We need the skin of a drone's port outer wing panel, 60 a year. The panel tapers from 290 to 160 mm chord over 647 mm, with an aerofoil of 9% thickness and 2.25% camber, and a straight line at 30% chord as datum. An aileron follows behind, so the skin ends 141 mm aft of that line at the root and 50 mm at the tip, where a strip is bonded between its two edges. Ribs, a web and both end pieces are bonded inside. On the underside a 50 mm round cover closes a servo's opening and stands 1.4 mm proud, centred 109 mm from the root edge and 72 mm aft of the line. A gust lifts the panel with 60 N, 287 mm from the root; a tube inside carries the bending over the first 167 mm, and from there the skin must. It sees sun, rain and -20 to 40 °C.

At the tube's end the gust still bends the panel with 60 N x 120 mm = 7.2 N m. The two flanks lie about 18 mm apart, so each carries 400 N. In 0.4 mm sheet that is only 5 MPa, far below yield, but so thin a sheet buckles first. The upper flank is the one in compression, and its widest flat, between the last roll and the rear edge, is about 60 mm. It buckles at about 3.6 x 70,000 MPa x (0.4 / 60)² = 11 MPa, so the skin holds by a factor of two. It weighs about 0.23 kg.

I make it from one sheet of aluminium 5052, wrapped round the nose, so the leading edge has no seam and no mould is needed. The laser cuts the outline and the 51 mm cover opening while the sheet is flat. Then come one bend at the nose and ten rolls, six above and four below.

A tapered panel would normally want radii that shrink toward the tip. I keep each radius constant, at the value that suits the tip chord; the nose has 1.4 mm all along. Only the lines converge, so every bend and roll runs at one setting. Paint goes on the outside only.

The part in CadQuery (millimetres):

```python
"""Port outer skin. x runs outboard from the wing's kink, so the root edge lies at x = 3; y runs aft from the line at 30% chord, and z up."""

import math
import cadquery as cq

SIDES = (1, -1)
SKIN = 0.4
BOND = 0.1  # glue round ribs, spars and spigots
NOSE = (0.01, 0.009)  # the bend round an aerofoil's nose: its corner lies so far ahead, and its radius, as parts of the chord
CHORD, TIP_CHORD = 290, 160
WING_SECTION = dict(thick=0.09, camber=0.0225, upper=((0.022, 0.17), (0.06, 0.28), (0.12, 0.55), (0.22, 1), (0.35, 1.6), (0.52, 2.2), (0.78, 2.4)), lower=((0.022, 0.11), (0.06, 0.28), (0.13, 1), (0.25, 4)))
SPAR_AT = 0.3  # part of the chord ahead of the spar
PANEL = (3, 650)  # skins of an outer panel, from the kink
LINK = 66  # servo's axis to the hinge
AILERON = dict(chord=55, horn=-220, gap=7)
HINGE_Y = [(1 - SPAR_AT) * chord - AILERON["chord"] for chord in (CHORD, TIP_CHORD)]
HINGE_SWEEP = math.degrees(math.atan2(HINGE_Y[0] - HINGE_Y[1], PANEL[1] - PANEL[0]))
AILERON_HINGE = cq.Location((sum(PANEL) / 2, sum(HINGE_Y) / 2, 3), (0, 0, 1), -HINGE_SWEEP)
WALLS = [y - AILERON["gap"] for y in HINGE_Y]
SERVO_Y = (-6, 18)
SERVO_MID = sum(SERVO_Y) / 2
COVER_D = 50
COVER_Z = (5.2, 6.6)
AILERON_LINK_SLOPE = 1.8
AILERON_SERVO = (
    AILERON_HINGE
    * cq.Location((0, 0, 0), (1, 0, 0), AILERON_LINK_SLOPE)
    * cq.Location((AILERON["horn"], -LINK, 0), (0, 1, 0), 180)
)


def flanks(section, chord):
    """The upper and the lower flank from the nose; their corners lie on a NACA four-digit aerofoil. The radii are those of the least chord."""
    lead, edge, both_flanks = -SPAR_AT * chord, (2 * SKIN + BOND) * chord / CHORD, []
    for side, rolls in zip(SIDES, (section["upper"], section["lower"])):
        corners = [(cq.Vector(lead - NOSE[0] * chord, 0), NOSE[1] * TIP_CHORD)]
        for u, radius in rolls:
            half = 5 * section["thick"] * (0.2969 * math.sqrt(u) - 0.126 * u - 0.3516 * u ** 2 + 0.2843 * u ** 3 - 0.1036 * u ** 4)
            rise = section["camber"] * (1 - ((u - 0.4) / (0.4 if u < 0.4 else 0.6)) ** 2)
            corners.append((cq.Vector(lead + u * chord, (rise + side * half) * chord), radius * TIP_CHORD))
        both_flanks.append([*corners, (cq.Vector(lead + chord, side * edge / 2), 0)])
    return both_flanks


def walled(chord, wall):
    """The section as far as the rear wall."""
    short = []
    for corners, at_tip in zip(flanks(WING_SECTION, chord), flanks(WING_SECTION, TIP_CHORD)):
        k = sum(p.x < WALLS[1] for p, _ in at_tip)
        (a, _), (b, _) = corners[k - 1:k + 1]
        short.append([*corners[:k], (a + (b - a) * ((wall - a.x) / (b.x - a.x)), 0)])
    upper, lower = short
    return [*upper[::-1], *lower[1:]]


def rounded(corners, grow=0):
    """The points of a section, grown outward: its two ends, and between them the start, middle and end of each bend."""
    ways = [(b - a).normalized() for (a, _), (b, _) in zip(corners, corners[1:])]
    out = lambda along: cq.Vector(along.y, -along.x).normalized()
    points = [corners[0][0] + out(ways[0]) * grow]
    for (corner, radius), come, go in zip(corners[1:], ways, ways[1:]):
        signed = math.copysign(radius, come.cross(go).z)
        centre = corner - come * (radius * math.tan(come.getAngle(go) / 2)) - out(come) * signed
        points += [centre + out(along) * (signed + grow) for along in (come, come + go, go)]
    points.append(corners[-1][0] + out(ways[-1]) * grow)
    return [(p.x, p.y) for p in points]


def trace(outline, points):
    """Draws on from the first point, by lines and bends, to the last."""
    for k in range(1, len(points) - 1, 3):
        start, middle, end = points[k:k + 3]
        outline = outline.lineTo(*start).threePointArc(middle, end)
    return outline.lineTo(*points[-1])


def skin_section(x, chord, wall):
    """The closed outline of the bent sheet at x."""
    corners = walled(chord, wall)
    face = rounded(corners)
    back = rounded(corners, -SKIN)[::-1]
    outline = trace(cq.Workplane("YZ", origin=(x, 0, 0)).moveTo(*face[0]), face)
    return trace(outline.lineTo(*back[0]), back).close().val()


sections = [skin_section(x, chord, wall) for x, chord, wall in zip(PANEL, (CHORD, TIP_CHORD), WALLS)]
skin = cq.Workplane(obj=cq.Solid.makeLoft(sections, True))

# opening for the servo's cover
cover = AILERON_SERVO * cq.Location((-12, SERVO_MID, COVER_Z[1]))
opening = cq.Workplane(cq.Plane(cover)).circle(COVER_D / 2 + 0.5).extrude(4, both=True)

result = skin.cut(opening)
```
